The frame of a dry cabinet is a box of square tubes. At each of its eight corners, three tubes must be joined at right angles, without welding.

- Tubes are 25 mm square outside and 21 mm inside, with 0.5 mm inner corners. Each ends square, 25 mm from the frame's outer corner.
- The joint fills the 25 mm cube between them, flush with their faces. The frame's outer edges have a 2 mm radius.
- It must close the tube ends against room air, and is never taken apart.
- The cabinet stands on a level floor. A person hauling on a shelf puts 65 N sideways on the top of the frame. Over 1,030 mm of post, shared by eight joints, this is about 8.4 N m at each post end.
- Indoors, -20 to 70 °C, wiped with water.
- 4,800 a year; one shape for all eight corners is wanted.

At 4,800 a year a mould is worth having, provided it opens straight with no side cores. Glass-filled PA6 gives stiff pegs.

A 25 mm block carries three pegs, each 25 mm long and 20.7 mm square at most, which leaves 0.15 mm a face for adhesive. The two lying pegs are mirror images about the block's diagonal, so the same piece turns to fit all eight corners.

Everything draws along the upright peg. That peg is cored from its open end down to a 4 mm floor, with a wall of 2.3 mm at the root and 1.7 mm at the tip. The lying pegs are pocketed from both mould halves, which leaves a 2 mm web, a 1.5 mm rib and 3 mm outer walls. Draft is 0.6 degrees.

The lying pegs are the weakest, with about 490 mm³ of section modulus, so 8.4 N m gives 17 MPa. The upright peg's root radius of 0.6 mm is sunk into the block, so the tube still seats flat.

The part in build123d (millimetres):

```python
"""Body corner."""

from build123d import *

TUBE, EDGE_R = 25, 2
WALL = 2
DIE_R = 0.5
PEG, PEG_IN, PEG_WALL, PEG_RIB = 25, WALL + 0.15, 3, 1.5  # the pegs' play is their glue line
CORE_WALL, CORE_R, ROOT_R, BLOCK_FLOOR, DRAFT = 2, 1.2, 0.6, 4, 0.6
BOTH = (-1, 1)
X = Vector(1, 0, 0)
Y = Vector(0, 1, 0)


def oblong(depth, inset, edge_r, least_r):
    """A line that runs round inside a tube's outline."""
    return [(inset, inset, max(edge_r - inset, least_r)), (TUBE - inset, inset, least_r),
            (TUBE - inset, depth - inset, least_r), (inset, depth - inset, least_r)]


def rounded(corners):
    with BuildSketch() as section:
        Polygon(*[c[:2] for c in corners], align=None)
        for x, y, radius in corners:
            if radius:
                fillet(section.vertices().sort_by_distance((x, y, 0))[0], radius)
    return section.sketch


def ribbed_peg(depth, edge_r):
    """A peg along x: two walls, a rib and a web, pocketed from both halves of the mould."""
    wide, high = depth - 2 * PEG_IN, TUBE - 2 * PEG_IN
    pocket = (wide - PEG_RIB) / 2 - PEG_WALL
    with BuildPart() as peg:
        with BuildSketch(Plane.XY.offset(TUBE / 2)):
            with Locations((TUBE + (PEG - 1) / 2, depth / 2)):
                Rectangle(PEG + 1, wide)
            chamfer(vertices().group_by(Axis.X)[-1], 1)
        extrude(amount=high / 2, both=True, taper=DRAFT)
        for y, z in ((0, 0), (depth, 0), (0, TUBE), (depth, TUBE)):
            edge = peg.edges().filter_by(Axis.X).sort_by_distance((TUBE + PEG / 2, y, z))[0]
            fillet(edge, DIE_R if y or z else max(edge_r - WALL, DIE_R))
        for s in BOTH:
            with BuildSketch(Plane.XY.offset(TUBE / 2 + s * CORE_WALL / 2)):
                with Locations((TUBE + (PEG - PEG_WALL) / 2, depth / 2)):
                    with GridLocations(0, pocket + PEG_RIB, 1, 2):
                        RectangleRounded(PEG - PEG_WALL - 0.4, pocket, CORE_R)
            extrude(amount=s * high / 2, taper=-DRAFT, mode=Mode.SUBTRACT)
        fillet([e for web in peg.faces().filter_by(Plane.XY).sort_by(Axis.Z)[1:-1] for e in web.edges()], ROOT_R)
    return peg.part


depth = TUBE
edge_r = EDGE_R
side_pegs = 2

with BuildPart() as block:
    with BuildSketch(Plane.XY.offset(TUBE / 2)):
        add(rounded(oblong(depth, 0, edge_r, 0)))
    extrude(amount=TUBE / 2, both=True, taper=DRAFT)
    fillet([e for e in block.edges().group_by(Axis.Z)[0] if min(e.center().X, e.center().Y) < edge_r], edge_r - 0.5)
    root = Pos(Z=TUBE) * rounded(oblong(depth, PEG_IN - ROOT_R, edge_r, CORE_R + ROOT_R)).wire()
    with BuildSketch(Plane(root @ 0, z_dir=root % 0)):  # a sunk radius round the upright peg's root
        Circle(ROOT_R)
    sweep(path=root, mode=Mode.SUBTRACT)
    peg = ribbed_peg(depth, edge_r)
    add([peg, peg.mirror(Plane((0, 0, 0), z_dir=X - Y))][:side_pegs])
    with BuildSketch(Plane.XY.offset(TUBE)):
        add(rounded(oblong(depth, PEG_IN, edge_r, CORE_R)))
    extrude(amount=PEG, taper=DRAFT)
    with BuildSketch(Plane.XY.offset(TUBE + PEG)):
        add(rounded(oblong(depth, PEG_IN + CORE_WALL, edge_r, CORE_R)))
    extrude(amount=BLOCK_FLOOR - TUBE - PEG, taper=DRAFT, mode=Mode.SUBTRACT)
    fillet(block.faces().sort_by_distance((TUBE / 2, depth / 2, BLOCK_FLOOR))[0].edges(), ROOT_R)

result = block.part
```
